- Job: the see-through front of a toy robot's face. It covers two glowing eyes and keeps fingers off them.
- Datum: x from the middle plane, y back from the wheel axle, z up from the floor. "Depth" is measured in from the body's curved skin: R41.5 about (y 22, z 41) above z 41, R78 about (58.5, 41) below. Depths count from these radii at every x, but the body has them only at the middle plane, where its two halves meet. From there its wall draws in by 1 degree: the skin lies at depth 0.54 at the window's sides, and the wall's inner face at 2.57 at x ±32.7.
- Window in the 2 mm body wall: x ±31.2, z 24.4 to 69 at the middle; top edge R98, corners R9 above and R5 below; the sill rises 1 degree outward.
- Eyes: 24.6 mm across at x ±17.1, z 46.5; fronts at depth 3.5.
- Carrier behind: front face at depth 4.3.
- Two snap pegs at x ±26.2, z 28.8: head 3.9 x 1.4, shank 3.2, barbs 3.9 over and 1.6 wide. Heads seat at y -15.9.
- Indoors; dropped and wiped. 50,000 a year.

The visor must show the eyes' light and survive drops, so it is tinted polycarbonate, injection moulded in a polished mould.

It follows the body's curve. The front lies 1.6 mm below the skin in the middle and about 1.05 mm at the window's sides, so a flat table cannot scratch it. The pane is 1.8 mm thick and ends at depth 3.4, which leaves 0.1 mm to the eyes. Its thinned area reaches x ±29.6, just past the eyes' outer edges at 29.4.

The edge clears the window by 0.15 mm. Behind the wall a flange 1.6 mm thick reaches 1.5 mm past the opening, so the visor cannot come out forwards. The gate lies there too, hidden by the wall.

Each peg gets a local boss with a 4.1 mm recess for its head and a 3.35 mm hole. The barbs are wider than that hole, so a 1.8 mm wide slot lets them through.

One thing must change before the mould is cut: the edges, recesses and holes are drawn straight, and would drag on the polished steel. Give them 1 degree of draft, taken off the plastic. None is more than 2.6 mm deep, so this costs under 0.05 mm a side and makes no fit tighter.

The model, in FreeCAD:

```python
"""Visor."""

import math

import FreeCAD as App
import Part
from FreeCAD import Vector

DRAFT = 1.0  # degrees; it acts on the window's sill, and the visor's own edges and bores are straight


def polar(r, angle, centre=Vector()):
    return centre + Vector(r * math.cos(math.radians(angle)), r * math.sin(math.radians(angle)), 0)


def slope(angle):
    return math.tan(math.radians(angle))


BROW, BROW_R = Vector(22, 41, 0), 41.5
CHIN_R = 78
CHIN = Vector(BROW.x - BROW_R + CHIN_R, BROW.y, 0)
NAPE_ANGLE = 106
BELLY_Z = 4
WINDOW_X, WINDOW_Z0, WINDOW_Z1, WINDOW_ARC_R = 31.2, 24.4, 69, 98
WINDOW_LOW_R = 5
WINDOW_HIGH_R = 9
VISOR_FRONT, VISOR_FLANGE, VISOR_INSIDE, VISOR_BACK, FLANGE_W = 1.6, 2.7, 3.4, 4.3, 1.5
EYE_Z = 46.5
PEG_X = 26.2
PEG_Z = 28.8
PEG_HEAD_D = 3.9
PEG_SEAT_Y = -15.9
PEG_D = 3.2
PEG_PLAY = 0.15

SIDE = App.Rotation(Vector(1, 1, 1), 120)  # (y, z) along x
FRONT = App.Rotation(Vector(1, 0, 0), 90)  # (x, z) along -y


def arc(centre, r, a, b):
    return Part.makeCircle(r, centre, Vector(0, 0, 1), a, b)


def hole(a, b, d):
    """A straight round core from point a to point b."""
    way = b - a
    return Part.makeCylinder(d / 2, way.Length, a, way)


def skin(outer, inner):
    """The front of the body between two insets: the panels take their curve from it."""
    chin_end = 180 + math.degrees(math.asin((CHIN.y - BELLY_Z) / CHIN_R))
    outline = Part.Wire([
        arc(BROW, BROW_R - outer, NAPE_ANGLE, 180),
        arc(CHIN, CHIN_R - outer, 180, chin_end),
        Part.makeLine(polar(CHIN_R - outer, chin_end, CHIN), polar(CHIN_R - inner, chin_end, CHIN)),
        arc(CHIN, CHIN_R - inner, 180, chin_end),
        arc(BROW, BROW_R - inner, NAPE_ANGLE, 180),
        Part.makeLine(polar(BROW_R - inner, NAPE_ANGLE, BROW), polar(BROW_R - outer, NAPE_ANGLE, BROW)),
    ])
    face = Part.Face(outline)
    face.Placement = App.Placement(Vector(-60, 0, 0), SIDE)
    return face.extrude(Vector(120, 0, 0))


def curved(shape, outer, inner):
    """A plate of this shape that follows the skin, between two insets."""
    return shape.common(skin(outer, inner))


def window(grow=0.0):
    """The visor's window; its sill rises from the seam by the draft."""
    x, sill = WINDOW_X + grow, WINDOW_Z0 - grow
    low_r, high_r, top_r = WINDOW_LOW_R + grow, WINDOW_HIGH_R + grow, WINDOW_ARC_R + grow
    top = Vector(0, WINDOW_Z1 - WINDOW_ARC_R, 0)

    # centres of the corner fillets
    low_x = x - low_r
    low = Vector(low_x, sill + low_x * slope(DRAFT) + low_r / math.cos(math.radians(DRAFT)), 0)
    high_x = x - high_r
    high = Vector(high_x, top.y + math.sqrt((top_r - high_r) ** 2 - high_x ** 2), 0)
    angle = math.degrees(math.atan2(high.y - top.y, high.x))

    right = [
        Part.makeLine(Vector(0, sill, 0), polar(low_r, 270 + DRAFT, low)),
        arc(low, low_r, 270 + DRAFT, 360),
        Part.makeLine(Vector(x, low.y, 0), Vector(x, high.y, 0)),
        arc(high, high_r, 0, angle),
    ]
    left = [e.mirror(Vector(0, 0, 0), Vector(1, 0, 0)) for e in reversed(right)]
    face = Part.Face(Part.Wire(right + [arc(top, top_r, angle, 180 - angle)] + left))
    face.Placement = App.Placement(Vector(0, 12, 0), FRONT)
    return face.extrude(Vector(0, -42, 0))


visor = curved(window(-0.15), VISOR_FRONT, VISOR_BACK)
visor = visor.fuse(curved(window(FLANGE_W), VISOR_FLANGE, VISOR_BACK)).removeSplitter()
visor = visor.cut(curved(window(-1.6), VISOR_INSIDE, VISOR_BACK + 1))
for x in (-PEG_X, PEG_X):
    boss = hole(Vector(x, 12, PEG_Z), Vector(x, -30, PEG_Z), PEG_HEAD_D + 2.2)
    visor = visor.fuse(curved(boss, VISOR_FRONT + 0.5, VISOR_BACK)).removeSplitter()
    seat, end = Vector(x, PEG_SEAT_Y, PEG_Z), Vector(x, -10, PEG_Z)
    visor = visor.cut(hole(Vector(x, -22, PEG_Z), seat, PEG_HEAD_D + 0.2))
    visor = visor.cut(hole(seat, end, PEG_D + PEG_PLAY))
    slot = Part.makeBox(1.8, end.y - seat.y, EYE_Z, Vector(x - 0.9, PEG_SEAT_Y, 0))
    visor = visor.cut(hole(seat, end, PEG_HEAD_D + 0.2).common(slot))  # way for the barbs

result = visor.removeSplitter()
Part.show(result)
```
